A robot's hollow lower arm is open at the back of both its hubs. A cable harness leaves through the middle of each mouth, and turns there as the joint moves.

- Mouth: 256 mm across, with a flat seat round it. At one hub the seat lies in a recess 308 mm across.
- Six M6 threads on a 280 mm circle, at 30°, 90° and so on.
- The harness is 35 mm thick. It sits in a split rubber grommet made for a 70 mm hole in a 4 mm panel.
- The harness is already clamped on both sides when the mouth is closed, and must stay clamped when it is opened again.
- Dust and light knocks only.
- 1,200 of this piece a year, four to an arm.

Since the harness can't be threaded through a closed disc, the cover is split across the middle. Both halves are alike, and the same piece serves both hubs.

Each half is a half ring of 150 mm outer radius, which leaves 4 mm to the recess's wall, with a half-round notch of 35 mm radius for the grommet. The grommet's groove sets the thickness at 4 mm. Three 6.6 mm holes at 30°, 90° and 150° on the 140 mm radius take M6 screws, so each half holds by itself while the other is off.

The piece is flat, so S235 is laser-cut and painted; no tool is needed. A casting or a pressed lid would gain nothing here.

The part in build123d (millimetres):

```python
"""Hub cover."""

import math
from build123d import *

def polar(r, angle, centre=(0, 0)):
    return centre[0] + r * math.cos(math.radians(angle)), centre[1] + r * math.sin(math.radians(angle))


def ring(r, count, first=None):
    """Evenly spaced spots on a circle; they straddle the first axis unless an angle is given."""
    return [polar(r, (180 / count if first is None else first) + 360 * k / count) for k in range(count)]


CLEARANCE = {3: 3.4, 4: 4.5, 5: 5.5, 6: 6.6, 8: 9, 10: 11, 12: 13.5, 16: 17.5, 20: 22}
HUB_COVER_R, HUB_COVER, HUB_COVER_BOLTS, GROMMET_HOLE = 150, 4, (140, 6, 6), 70  # each cover is two like halves that close round the harness


def path(points):
    """The lines and arcs round a closed outline: (start, end) or (start, middle, end). A third number rounds its corner."""
    stops = []
    for before, corner, after in zip(points[-1:] + points[:-1], points, points[1:] + points[:1]):
        at = Vector(corner[:2])
        if len(corner) < 3 or not corner[2]:
            stops.append((at,))
            continue
        a, b = (Vector(before[:2]) - at).normalized(), (Vector(after[:2]) - at).normalized()
        half = math.acos(a.dot(b)) / 2
        run = corner[2] / math.tan(half)
        stops.append((at + a * run, at + (a + b).normalized() * (corner[2] / math.sin(half) - corner[2]), at + b * run))
    parts = []
    for stop, following in zip(stops, stops[1:] + stops[:1]):
        if len(stop) == 3:
            parts.append(stop)
        if (following[0] - stop[-1]).length > 1e-6:
            parts.append((stop[-1], following[0]))
    return parts


def outline(points, plane=Plane.XY):
    edges = [Edge.make_line(*part) if len(part) == 2 else Edge.make_three_point_arc(*part) for part in path(points)]
    return plane.location * Face(Wire(edges))


def cut(*solids):
    """Takes solids away from the part that is being built."""
    for solid in solids:
        add(solid, mode=Mode.SUBTRACT)


def machine(seats, holes):
    """Cuts seats and holes into the part that is being built."""
    cut(*(seat.solid() for seat in seats.values()))
    for pattern in holes.values():
        add(pattern.solids(), mode=Mode.SUBTRACT)


def plate(edge, thickness, windows=(), rounds=(), holes=None):
    """A flat piece: its edge is an outline or, for a circle, a radius; windows are outlines; rounds are (diameter, spots)."""
    with BuildPart() as part:
        with BuildSketch():
            add(outline(edge)) if isinstance(edge, list) else Circle(edge)
            for window in windows:
                add(outline(window), mode=Mode.SUBTRACT)
            for d, spots in rounds:
                with Locations(*spots):
                    Circle(d / 2, mode=Mode.SUBTRACT)
        extrude(amount=thickness)
        machine({}, holes or {})
    return part.part


def half_circle(r):
    return [(r, 0), (r, r, r), (-r, r, r), (-r, 0)]


HUB_COVER_SPOTS = ring(*HUB_COVER_BOLTS[:2])[:HUB_COVER_BOLTS[1] // 2]
HUB_COVER_FLAT = (half_circle(HUB_COVER_R) + half_circle(GROMMET_HOLE / 2)[::-1], HUB_COVER, [], [(CLEARANCE[HUB_COVER_BOLTS[2]], HUB_COVER_SPOTS)])

result = plate(*HUB_COVER_FLAT)
```
